The outer wing of a drone has formed skins only 0.7 mm thick. Ahead of its spar they need something inside that holds their shape and joins upper to lower. This is the right wing's piece; 120 a year.

Datum: x right of centre, stations aft of the nose, z up from the chord plane.

- Leading edge: station 461 at x 653, 672 at x 1,848, straight between. The section is 14.5 % thick at x 653 and 16 % at x 1,848, with 2.3 % camber.
- Inboard end: a rib's face at x 653.
- Behind: plywood with its front face at station 562 as far as x 850. From there a 3 mm web, centred at station 589, runs to 714 at x 1,848.
- Carbon strips 8 × 2 mm lie over plywood and web, under both skins, centred at station 564 at x 654 and 714 at x 1,848. Ahead of them the plywood stops 1 to 3 mm short of the skins.
- An 8 mm tube enters from the rib at station 520, z 5, and ends at x 710.
- No skin may span more than 28 mm unsupported along the chord.
- Trapped air must escape to a 4 mm hole in the web at x 1,050.
- −20 to +50 °C, strong sun.

Skins this thin hold their shape only if they are bonded to something at short intervals. A solid block would do that but carry needless weight. I mould rigid foam with openings right through it, each about 25 mm wide at most along the chord, between 5 mm walls.

The walls run mainly along the span. The first 10 mm behind the leading edge stays solid, because the two skins meet there. Openings have 3 mm corners and 1° of draft both ways from the chord plane, so they leave the mould. The foam round the tube, the tube's slot, the piece's ends and its rear edge have the same 1°, taken off the foam, since square faces up to 29 mm high would drag in the mould. The adhesive at the inboard end and the rear edge therefore thickens from 0.1 mm at the chord plane to as much as 0.6 mm at the upper skin. Only the air grooves and the strips' recesses, 3 mm deep at most, are square.

Round the 8 mm tube the foam is left solid, with a groove open at the top so the tube can be bedded in adhesive. The rear edge steps at x 850 to follow the plywood and then the web, and recesses clear the carbon strips.

Inboard of that step the rearmost opening stops at x 805, and from there to the step the foam is solid back to the plywood. If the opening ran on to the step, the skins would span 31 mm there, from the last wall, at station 554, to the strip's edge at 585, since the plywood between doesn't touch them. As it is, they span 27.5 mm at most, at x 805, within the limit of 28 mm.

Grooves 4 mm wide and 3 mm deep under the upper skin link all the openings to the web's hole, so heat and height can't blow the skins off. One of them, at station 518 from x 705 to 722, opens the slot above the tube, where 5 mm of foam at the outer end would otherwise shut the air in.

The model, in CadQuery:

```python
"""Nose core right. x and z are the brief's; y runs forward, so y = -station."""

import math
import cadquery as cq

BOND = 0.1  # bond line
SEAM = 0.08  # each skin ends this far from the chord plane
PLY = 3
CHORD_AT = (0, 0.002, 0.008, 0.02, 0.04, 0.07, 0.11, 0.16, 0.22, 0.29, 0.36, 0.44, 0.52, 0.6, 0.68, 0.75, 0.82, 0.88, 0.93, 0.965, 0.99, 1)
CHORD_TURN = [math.acos(1 - 2 * f) for f in CHORD_AT]
EDGE = 1.6  # added to each half of an aerofoil, so that both skins fit into the trailing edge
RUN_OUT = (40, 83)  # least and greatest slope at which a skin meets the chord plane
FAIRING_OUT = 650
BOOM_X = 600


def tan(angle):
    return math.tan(math.radians(angle))


class Panel:
    """A tapered flying surface along its own x."""

    def __init__(self, origin, nose, tail, foil, wall, cell, span, rows, tip):
        self.origin = origin
        self.nose = nose
        self.tail = tail
        self.foil = foil
        self.wall = wall
        self.cell = cell
        self.span = span
        self.rows = rows
        self.tip = tip

    def edges(self, x):
        """Stations of the leading and the trailing edge."""
        return tuple(at + (x - self.origin) * tan(sweep) for at, sweep in (self.nose, self.tail))

    def station(self, x, f):
        nose, tail = self.edges(x)
        return nose + f * (tail - nose)

    def height(self, x, station, side, inset=0):
        nose, tail = self.edges(x)
        return side * lining(station - nose, tail - nose, self.foil, side, inset)


WING = Panel(origin=BOOM_X, nose=(452, 10), tail=(781, 1), foil=(0.135, 0.022), wall=0.7, cell=24, span=(FAIRING_OUT + 2 * BOND, 1840), rows=34,
             tip=[(1872, 676, 803.2), (1896, 682, 804), (1919, 691, 805.6), (1940, 703, 808), (1958, 718, 811), (1973, 735, 814.3), (1985, 755, 817.3), (1994, 777, 819.8), (2000, 802, 821.5)])
SPAR_AT = 580
JOINER_OUTER = 850
RIB_X = FAIRING_OUT + BOND
CHEEK_T = 18
WEB_AT, CAP_W, CAP_T, WEB_END = 0.32, 8, 2, 1848
# rigid foam with open cells, which the skins bridge
CORE_WALL, CORE_NOSE, CORE_R, CORE_DRAFT, CORE_REACH, CORE_BAY = 5, 10, 3, 1, 35, 260
SOLID_FROM = 805  # x; from here to the step the foam is solid back to the plywood, or the skins would span 31 to the strip
# grooves in the cores: how far out along a row of cells, how far into a cell
VENT_W, VENT_DEEP, VENT_OUT, VENT_INSET = 4, 3, 0.75, 6
TWIST_PIN_OUTER = 710
LATCH_AT, LATCH_Z, LATCH_PIN = 520, 5, 8
FAR = 2100  # beyond everything


def at(x, station, z):
    return cq.Vector(x, -station, z)


def block(xs, ys, zs, plane="XY"):
    """A box between two values on each axis."""
    return (
        cq.Workplane(plane)
        .workplane(offset=zs[0])
        .moveTo(sum(xs) / 2, sum(ys) / 2)
        .rect(xs[1] - xs[0], ys[1] - ys[0])
        .extrude(zs[1] - zs[0])
    )


def about(middle, size):
    return middle - size / 2, middle + size / 2


def ordinate(f, chord, foil, side):
    """How far the upper (1) or lower (-1) surface stands off the chord: NACA four-digit thickness on a camber line that peaks early."""
    thickness, camber = foil
    half = 5 * thickness * (0.2969 * f**0.5 - 0.126 * f - 0.3516 * f**2 + 0.2843 * f**3 - 0.1036 * f**4)
    arch = 4 * f * (1 - f)
    return chord * (half + side * camber * arch * (1.4 - 0.8 * f)) + EDGE * arch**0.15


def lining(back, chord, foil, side, inset):
    """The same, that far behind the nose, for the surface that lies inset within the aerofoil."""
    angles = map(math.radians, range(-90, 91, 3) if inset else [0])
    return min(ordinate(min(max((back + inset * math.sin(a)) / chord, 0), 1), chord, foil, side) - inset * math.cos(a) for a in angles)


def profile(x, nose, tail, heights, side):
    return [at(x, nose + f * (tail - nose), side * max(z, SEAM)) for f, z in zip(CHORD_AT, heights)]


def aerofoil(x, nose, tail, foil, side, inset=0):
    first, last = nose + inset, tail - 1.3 * inset  # the wall lies slanted at the trailing edge
    return profile(x, first, last, [0, *(lining(inset + f * (last - first), tail - nose, foil, side, inset) for f in CHORD_AT[1:-1]), 0], side)


def run_out(end, near, step=1.0):
    """The tangent with which a profile arrives at the chord plane."""
    way = (end - near) * (1 / step)
    slope = min(max(1.8 * math.atan2(abs(way.z), abs(way.y)), math.radians(RUN_OUT[0])), math.radians(RUN_OUT[1]))
    return cq.Vector(0, math.copysign(math.cos(slope), way.y), math.copysign(math.sin(slope), way.z)) * (way.Length * (0.6 + 0.4 * math.sin(slope)))


def curve(points):
    ways = [run_out(points[0], points[1], CHORD_TURN[1]) * -1, run_out(points[-1], points[-2], CHORD_TURN[-1] - CHORD_TURN[-2])]
    return cq.Edge.makeSpline(points, tangents=ways, parameters=CHORD_TURN, scale=False)


def panel_rows(panel, side, inset=0):
    first, last = panel.span
    rows = [(x, *panel.edges(x)) for x in (first + (last - first) * k / panel.rows for k in range(panel.rows + 1))]
    for (x0, nose0, _), (x, nose, tail) in zip([rows[-1], *panel.tip], panel.tip):  # the wall keeps its thickness round the swept tip
        rows.append((x, nose + inset * (math.hypot(1, (nose - nose0) / (x - x0)) - 1), tail))
    return [aerofoil(*row, panel.foil, side, inset) for row in rows]


def skin(outer, inner):
    """A solid lofted between two sets of profiles."""
    return cq.Solid.makeLoft([
        cq.Wire.assembleEdges([curve(a), cq.Edge.makeLine(a[-1], b[-1]), curve(b), cq.Edge.makeLine(b[0], a[0])])
        for a, b in zip(outer, inner)
    ])


def cap_point(x, side):
    """The middle of a spar cap's outer face."""
    station = WING.station(x, WEB_AT)
    return at(x, station, min((WING.height(x, edge, side, WING.wall + BOND) for edge in about(station, CAP_W)), key=abs))


BOX_START, WEB_START = RIB_X + PLY + BOND, JOINER_OUTER + 3 * BOND
CAP_ENDS = (BOX_START + 0.5, WEB_END)
WEB_RUN = cap_point(WEB_END, 1) - cap_point(WEB_START, 1)
WEB_WAY = cq.Vector(WEB_RUN.x, WEB_RUN.y, 0).normalized()
CAP_L = (CAP_ENDS[1] - CAP_ENDS[0]) / WEB_WAY.x


def web_face(x, side):
    """The station at which other pieces meet the web's rear (1) or front (-1) face."""
    return WING.station(x, WEB_AT) + side * (PLY / 2 + BOND)


def cap_place(side):
    start, end = (cap_point(x, side) - cq.Vector(0, 0, side * CAP_T / 2) for x in CAP_ENDS)
    return cq.Plane(start, end - start, (end - start).cross(cq.Vector(0, 0, 1).cross(WEB_WAY)))


def core_cell(corners, slope=-CORE_DRAFT, r=CORE_R):
    """An opening with draft from the chord plane, both ways."""
    outline = cq.Wire.makePolygon([cq.Vector(x, y, 0) for x, y in corners], close=True)
    if r:
        outline = outline.fillet2D(r, outline.Vertices())
    return cq.Workplane("XY").add(outline).toPending().extrude(CORE_REACH, taper=slope).mirror("XY", union=True)


def foam(corners):
    """Solid foam, which the same draft narrows away from the chord plane."""
    return core_cell(corners, CORE_DRAFT, 0)


def oblong(xs, ys):
    """The corners of a rectangle between two values on each axis."""
    return [(xs[0], ys[0]), (xs[1], ys[0]), (xs[1], ys[1]), (xs[0], ys[1])]


def core_bays(xs):
    """The ends of each row of cells between walls at xs."""
    bays = math.ceil((xs[1] - xs[0]) / CORE_BAY)
    return [about(xs[0] + (xs[1] - xs[0]) * (bay + 0.5) / bays, (xs[1] - xs[0]) / bays - CORE_WALL) for bay in range(bays)]


def core_cells(cell, front, rear, xs, last=FAR):
    """Openings between two edges, which are given as stations at x, and between walls at xs. They leave walls along the span. The rearmost goes no further out than last."""
    cells = []
    for ends in core_bays(xs):
        count = max(math.ceil((rear(x) - front(x)) / (cell + CORE_WALL)) for x in ends)
        edge = lambda x, k: front(x) + (rear(x) - front(x) + CORE_WALL) * k / count
        for k in range(count):
            end, past = (min(ends[1], last), 1) if k == count - 1 else (ends[1], 0)  # the rearmost runs on past the piece, so that its round corners lie clear of the edge
            span = (ends[0], end)
            cells.append(core_cell([*((x, CORE_WALL - past - edge(x, k + 1)) for x in span), *((x, -edge(x, k)) for x in span[::-1])]))
    return cells


def vent(panel, start, end, steps=8):
    """A groove under the upper skin between two places, each (x, station), which joins the cells that it crosses"""
    first, way = at(*start, 0), at(*end, 0) - at(*start, 0)
    spots = [first + way * (k / steps) for k in range(steps + 1)]
    floor = [((p - first).Length, panel.height(p.x, -p.y, 1, panel.wall) - VENT_DEEP) for p in spots]
    return (
        cq.Workplane(cq.Plane(first, way, way.cross(cq.Vector(0, 0, 1))))
        .spline(floor)
        .lineTo(way.Length, CORE_REACH)
        .lineTo(0, CORE_REACH)
        .close()
        .extrude(VENT_W / 2, both=True)
    )


def chord_vent(panel, front, rear, x):
    return vent(panel, (x, front(x) + VENT_INSET), (x, rear(x) - VENT_INSET))


def row_vents(panel, front, rear, xs):
    """One groove across each row of cells, clear of the tube's bed."""
    return [chord_vent(panel, front, rear, near + VENT_OUT * (far - near)) for near, far in core_bays(xs)]


def wall_vents(station, walls):
    """A notch in each of those walls between the wing's rows."""
    return [vent(WING, *((x, station(x)) for x in about(wall, CORE_WALL + 2 * VENT_INSET))) for wall in walls]


def outer_walls(xs):
    """The middle of the wall outboard of each row."""
    return [last + CORE_WALL / 2 for _, last in core_bays(xs)]


def nose_line(panel, more=0):
    return lambda x: panel.edges(x)[0] + CORE_NOSE + more


def bed(d, xs, station):
    """The solid foam that is left in the cells, round a tube."""
    return foam(oblong((xs[0] - CORE_WALL, xs[1] + CORE_WALL), about(-station, d + 2 * CORE_WALL)))


def groove(d, xs, station, z):
    """For a tube that is laid in from above; its sides and its end have draft."""
    past = (xs[0], xs[1] + 1)
    spread = 2 * CORE_REACH * tan(CORE_DRAFT)
    opening = (
        cq.Workplane("XY", origin=(sum(xs) / 2, -station, CORE_REACH))
        .rect(xs[1] - xs[0] + spread, d + spread)
        .extrude(-CORE_REACH, taper=CORE_DRAFT)
    )
    return (
        cq.Workplane("YZ", origin=(past[0], -station, z))
        .circle(d / 2)
        .extrude(past[1] - past[0])
        .union(block(past, about(-station, 2 * d), (z, 2 * CORE_REACH)))
        .intersect(opening)
    )


def cap_rooms():
    return [
        block((-CORE_WALL, CAP_L + 3 * BOND), about(0, CAP_W + 2 * BOND), (-side * (CAP_T / 2 + BOND), side * CORE_WALL), cap_place(side))
        for side in (1, -1)
    ]


def pin_bed(d, station, z):
    """The foam round a tube, and the slot in it."""
    xs = (RIB_X, TWIST_PIN_OUTER + 1)
    return bed(d + BOND, xs, station), groove(d + BOND, xs, station, z)


def panel_room(panel):
    return skin(*(panel_rows(panel, side, panel.wall + BOND) for side in (1, -1)))


def make_nose_core_right():
    step, cheek, web = JOINER_OUTER + BOND, SPAR_AT - CHEEK_T - BOND, lambda x: web_face(x, -1)
    walls = (BOX_START + CORE_WALL / 2, step + CORE_WALL / 4, WEB_END - CORE_WALL / 2)
    cells = core_cells(WING.cell, nose_line(WING), lambda x: cheek + CORE_R, walls[:2], SOLID_FROM) + core_cells(WING.cell, nose_line(WING), lambda x: web(x) + CORE_R, walls[1:])
    vents = row_vents(WING, nose_line(WING), lambda x: cheek, walls[:2]) + row_vents(WING, nose_line(WING), web, walls[1:])
    vents += wall_vents(nose_line(WING, VENT_INSET), [walls[1], *outer_walls(walls[1:])[:-1]])
    vents += wall_vents(lambda x: LATCH_AT - VENT_W / 2, [TWIST_PIN_OUTER + 1 + CORE_WALL / 2])  # the slot above the tube breathes here
    solid, slot = pin_bed(LATCH_PIN, LATCH_AT, LATCH_Z)

    openings = cq.Workplane(obj=cq.Compound.makeCompound([cell.solids().val() for cell in cells])).cut(solid)
    for tool in [slot, *vents, *cap_rooms()]:
        openings = openings.union(tool)

    # the ends and the rear edge have draft too
    plan = foam(oblong((BOX_START, step + CORE_WALL), (-cheek, 0))).union(
        foam([(step, -web(step)), (WEB_END, -web(WEB_END)), (WEB_END, 0), (step, 0)])
    )
    return cq.Workplane(obj=panel_room(WING)).intersect(plan).cut(openings)


result = make_nose_core_right()
```
